This door closes a wafer dryer's bowl, 300 a year. Origin: the window's axis, on the door's inner face; x right, y up.

- Steel face plate: 2 mm behind.
- Hinge blocks, 33 × 50 mm: from x = −159, at y −209 to −159 and 117 to 167. Their 8 mm pins stand at x = −148, 12 mm forward, with tips at y = −134.5 and 97. The door rests on the lower one.
- Surrounding opening: x −163 to 161, y −214 to 171; right corners cut at 45°, by 111 mm below and 81 mm above.
- Buttons, 29.5 mm: (151, −153), (151, −205).
- Acrylic window, 284 mm, on the inner face: M4 at (±92, ±92). Its seal takes gas at 1 bar at (−96, −72), supplied through the lower pin.
- Handle, 2 mm sheet, 142 mm high, behind the right edge: M4 at x = 145, y = ±18 and ±54.
- Magnet at (142, −90), 2.5 mm into the door; its striker is 14 × 2 mm.

Door, window and handle weigh about 3 kg. Opening: at least 120°. Inside: wet, up to 80 °C.

Polypropylene bears water and warmth, and 20 mm sheet can be routed from both sides and drilled from its edges. It leaves 4 mm in front of the pins' 8 mm sockets. These need no bushes: 29 N × 148 / 249 = 17 N presses on each pin.

The hinge edge decides whether the door opens. Left square, its inner corner would swing at 16.3 mm from the pin, but the face plate is 14 mm away. A 10 mm radius brings that down to 12.2 mm.

The lower right corner is cut by 108 mm to free the buttons, the upper one by 79 mm to follow the opening. The 182 mm sight hole is bevelled outward.

Gas rises from the lower socket in a 4 mm duct, crosses in a second one and leaves through a 3 mm port with an O-ring seat. The second duct is drilled from the hinge edge; an M5 × 10 set screw with PTFE tape must shut its mouth there, or the seal gets no pressure. No hose is needed.

The window's screws sit in radial slots, 6 × 4.2 mm. They centre it, yet let the plastics grow differently: about 0.00008 × 130 × 60 = 0.6 mm. The handle's seat is 5.2 mm deep, for its sheet and screw heads.

The part in CadQuery (millimetres):

```python
"""Door."""

from math import atan2, degrees, radians, tan
import cadquery as cq

BOWL_X = 13
DOOR_T, DOOR_BACK_Y = 20, 12
FACE_PLATE_Y = 14
DOOR_LEFT, DOOR_RIGHT, DOOR_BOTTOM, DOOR_TOP = -146, 167, -209, 167
DOOR_CUTS = (108, 79)  # lower and upper corner, at 45 degrees
SIGHT_D, SIGHT_BEVEL = 182, 18
WINDOW_SCREWS = [(x, z) for x in (-92, 92) for z in (-92, 92)]
WINDOW_SLOT = (6, 4.2)  # radial, under the screws' heads: they centre the window, and let the warm door outgrow it
HINGE_X, HINGE_Y = -135, 0
BLOCK_W, BLOCK_H = 33, 50
BLOCK_GAP, NUT_GAP = 3, 4.5  # the lower gap holds the jam nut
PIN_D = 8
PIN_SOCKET = 20
PIN_BORE = 3
LEAD_ANGLE = 20
SOCKET_LEAD = 2
DOOR_ROUNDS = (10, 3)  # inner and outer edge at the hinge
DOOR_CHAMFER = 2  # round the front of door and hinge blocks
GAS_PORT = (-96, -72)  # where the seal's gas passes from door to window
GAS_DUCT = 4
CATCH_AT, MAGNET, STRIKER = (155, -90), (13, 4.5, 3, 7), (14, 2, 4, 8)  # diameter and height of each disc, thread and length of its stud
CATCH_SINK = MAGNET[1] + STRIKER[1] + DOOR_BACK_Y - FACE_PLATE_Y
HANDLE_LENGTH = 142
HANDLE_LEG, HANDLE_SINK, HANDLE_CHAMFER = 40, 5.2, 1.5
HANDLE_SCREWS = [(158, z) for z in (-54, -18, 18, 54)]
O_RING_SEAT = 1.5
COARSE = {2: 0.4, 3: 0.5, 4: 0.7, 5: 0.8, 6: 1, 8: 1.25, 12: 1.75}


def tap(points, z, d, depth):
    """Blind threads, with the tap drill two pitches deeper. d: a coarse thread's diameter."""
    pitch = COARSE[d]
    core = round(d - pitch, 1)
    return (
        cq.Workplane("XY", origin=(-BOWL_X, 0, z))
        .pushPoints(points).circle(d / 2).extrude(depth)
        .pushPoints(points).circle(core / 2).extrude(depth + 2 * pitch)
    )


left, right, pin_x = DOOR_LEFT - BOWL_X, DOOR_RIGHT - BOWL_X, HINGE_X - BOWL_X
notch = left + BLOCK_W + BLOCK_GAP
low, high = DOOR_BOTTOM + BLOCK_H + NUT_GAP, DOOR_TOP - BLOCK_H - BLOCK_GAP
pin_z = DOOR_BACK_Y - HINGE_Y
corners = [
    (left, low), (notch, low), (notch, DOOR_BOTTOM),
    (right - DOOR_CUTS[0], DOOR_BOTTOM), (right, DOOR_BOTTOM + DOOR_CUTS[0]),
    (right, DOOR_TOP - DOOR_CUTS[1]), (right - DOOR_CUTS[1], DOOR_TOP),
    (notch, DOOR_TOP), (notch, high), (left, high),
]
door = cq.Workplane("XY").polyline(corners).close().extrude(DOOR_T)
door = door.edges("|Z").filter(lambda e: e.Center().x > notch + 1).fillet(6)
door = (
    door.edges("|Z")
    .filter(lambda e: abs(e.Center().x - notch) < 1 and low - 1 < e.Center().y < high + 1)
    .fillet(4)
)
door = door.edges(">Z").filter(lambda e: e.Center().x > notch + 1).chamfer(DOOR_CHAMFER)
door = door.edges("|Y and <X and <Z").fillet(DOOR_ROUNDS[0])  # the hinge edge swings past the face plate
door = door.edges("|Y and <X and >Z").fillet(DOOR_ROUNDS[1])

# sight opening and the window's screws
door = door.cut(cq.Workplane("XY").circle(SIGHT_D / 2).extrude(DOOR_T))
door = door.cut(
    cq.Workplane(
        obj=cq.Solid.makeCone(
            SIGHT_D / 2, SIGHT_D / 2 + SIGHT_BEVEL, SIGHT_BEVEL,
            cq.Vector(0, 0, DOOR_T - SIGHT_BEVEL), cq.Vector(0, 0, 1),
        )
    )
)
for x, y in WINDOW_SCREWS:
    door = door.cut(
        cq.Workplane("XY").center(x, y).slot2D(*WINDOW_SLOT, degrees(atan2(y, x))).extrude(DOOR_T)
    )

# seat of the catch's striker
door = door.cut(
    cq.Workplane("XY", origin=(-BOWL_X, 0, 0))
    .pushPoints([CATCH_AT]).circle((STRIKER[0] + 2) / 2).extrude(CATCH_SINK)
)
door = door.cut(tap([CATCH_AT], CATCH_SINK, 4, 9.5))

# seat of the handle
door = door.cut(
    cq.Workplane("XY")
    .center(right - HANDLE_LEG / 2 + 2, 0)
    .rect(HANDLE_LEG + 6, HANDLE_LENGTH + 6)
    .extrude(HANDLE_SINK)
    .edges("|Z").fillet(4)
)
slot_d = 2 * HANDLE_CHAMFER + 0.1
door = door.cut(  # a stopped chamfer under the handle's bend
    cq.Workplane("XY", origin=(right + 0.05, 0, HANDLE_SINK))
    .slot2D(HANDLE_LENGTH + 1 + slot_d, slot_d, 90)
    .extrude(HANDLE_CHAMFER + 0.02, taper=45)
)
door = door.cut(tap(HANDLE_SCREWS, HANDLE_SINK, 4, 9.5))

# pin sockets, and the seal's gas duct from the lower one to the window
lower_pin = cq.Workplane("XZ", origin=(pin_x, low, pin_z))
upper_pin = cq.Workplane("XZ", origin=(pin_x, high, pin_z))
door = door.cut(lower_pin.circle(PIN_D / 2).extrude(-PIN_SOCKET))
door = door.cut(  # eases the mouth of the socket that an O-ring enters
    cq.Workplane(
        obj=cq.Solid.makeCone(
            PIN_D / 2 + SOCKET_LEAD * tan(radians(LEAD_ANGLE)), PIN_D / 2, SOCKET_LEAD,
            cq.Vector(pin_x, low, pin_z), cq.Vector(0, 1, 0),
        )
    )
)
door = door.cut(upper_pin.circle(PIN_D / 2).extrude(PIN_SOCKET))
door = door.cut(
    cq.Workplane("XZ", origin=(pin_x, low, pin_z))
    .circle(GAS_DUCT / 2).extrude(-(GAS_PORT[1] - low + 4))
)
door = door.cut(
    cq.Workplane("YZ", origin=(left, GAS_PORT[1], pin_z))
    .circle(4.2 / 2).extrude(GAS_PORT[0] - left + 4)
)
door = door.cut(
    cq.Workplane("YZ", origin=(left, GAS_PORT[1], pin_z)).circle(5 / 2).extrude(12)
)
door = door.cut(cq.Workplane("XY").center(*GAS_PORT).circle(PIN_BORE / 2).extrude(pin_z))
door = door.cut(cq.Workplane("XY").center(*GAS_PORT).circle(10 / 2).extrude(O_RING_SEAT))

result = door
```
